A cabinet's side enclosure, 933 mm high, is closed by a panel that one person lifts off for service, so it should weigh under 12 kg. It fits between two fixed covers 625 apart and flush with them; 28 behind their outer face the enclosure has lips at top and bottom with foam strips, 3 thick and 9 wide, centred 456 above and below the panel's middle, to be squeezed to 2. From that middle, two quarter-turn latches with barrels of 19 across and 16 over flats sit 418.5 up, at 276 to one side and 240 to the other, and four hooks are joined to the inside at 170 to either side. The same panel serves left and right, 80 a year.

Under 12 kg at this area means thin sheet stiffened by its edges. Stainless 304, 2 thick, laser-cut and folded to a tray of 621 × 933, comes to about 10.6 kg. The width leaves a seam of 2 at each cover.

The tray is 26 deep: the enclosure's lips lie 28 back, and the remaining 2 is just what the foam should be squeezed to.

Top and bottom flanges carry return lips of 15, which press on the strips; they cover the foam's full 9. Those lips are folded first, as the tool can't reach them once the flanges stand. The upright flanges have none, since no foam lies there.

The latch holes are 19.3 with flats 16.3 apart, so the barrels can't turn when the knobs are used. The hooks are welded inside, which leaves only the two latches to be seen.

The model, in OpenSCAD:

```openscad
// Side panel.

$fn = 96;

SHEET = 2;  // inside bend radius: one thickness
LATCH_D = 19;
LATCH_FLATS = 16;
SIDE_FRONT = -325;
SIDE_BACK = 360;
SIDE_BOTTOM = 135;
SIDE_TOP = 1068;
SIDE_H = SIDE_TOP - SIDE_BOTTOM;
SIDE_D = SIDE_BACK - SIDE_FRONT;
SIDE_MID_Z = SIDE_BOTTOM + SIDE_H / 2;
COVER_DEPTH = 30;
SIDE_PANEL_DEPTH = 26;
SIDE_PANEL_LIP = 15;
SEAM = 2;
SIDE_PANEL_W = SIDE_D - 2 * (COVER_DEPTH + SEAM);
LATCHES_ALONG = [-276, 240];  // from the side panel's middle
LATCH_Z = 1020;
eps = 0.1;

// A tray with its outer face on z = 0 and flanges toward +z.
// The flanges along x close the corners and carry the return lips.
module fold(width, height, depth, lip = 0, sheet = SHEET) {
    outer = 2 * sheet;
    gap = 0.4;
    flat_w = width - 2 * outer;
    flat_h = height - 2 * outer;

    translate([-flat_w / 2, -flat_h / 2, 0])
        cube([flat_w, flat_h, sheet]);
    for (turn = [90, 270])
        rotate([0, 0, turn])
            flange(height / 2, flat_w, width, depth, lip, sheet);
    for (turn = [0, 180])
        rotate([0, 0, turn])
            flange(width / 2, flat_h, height - 2 * (sheet + gap), depth, 0, sheet);
}

// One side of the tray, toward +x: the bends are shorter than the wall.
module flange(edge, bend_length, wall_length, depth, lip, sheet) {
    outer = 2 * sheet;
    flat = edge - outer;

    module wall() {
        translate([edge - sheet, outer])
            square([sheet, depth - outer * (lip > 0 ? 2 : 1)]);
    }

    rotate([90, 0, 0]) {
        linear_extrude(bend_length, center = true) {
            translate([flat - sheet, 0])
                square(sheet);
            translate([flat, outer])
                rotate(-90)
                    quarter_ring(sheet, outer);
            wall();
            if (lip > 0) {
                translate([flat, depth - outer])
                    quarter_ring(sheet, outer);
                translate([edge - lip, depth - sheet])
                    square([lip - outer, sheet]);
            }
        }
        linear_extrude(wall_length, center = true)
            wall();
    }
}

module quarter_ring(inner, outer) {
    intersection() {
        difference() {
            circle(outer);
            circle(inner);
        }
        square(outer);
    }
}

module latch_hole() {
    translate([0, 0, -eps])
        linear_extrude(SHEET + 2 * eps)
            intersection() {
                circle(LATCH_D / 2 + 0.15);
                square([LATCH_FLATS + 0.3, 2 * LATCH_D], center = true);
            }
}

difference() {
    fold(SIDE_PANEL_W, SIDE_H, SIDE_PANEL_DEPTH, lip = SIDE_PANEL_LIP);
    for (along = LATCHES_ALONG)
        translate([along, LATCH_Z - SIDE_MID_Z, 0])
            latch_hole();
}
```
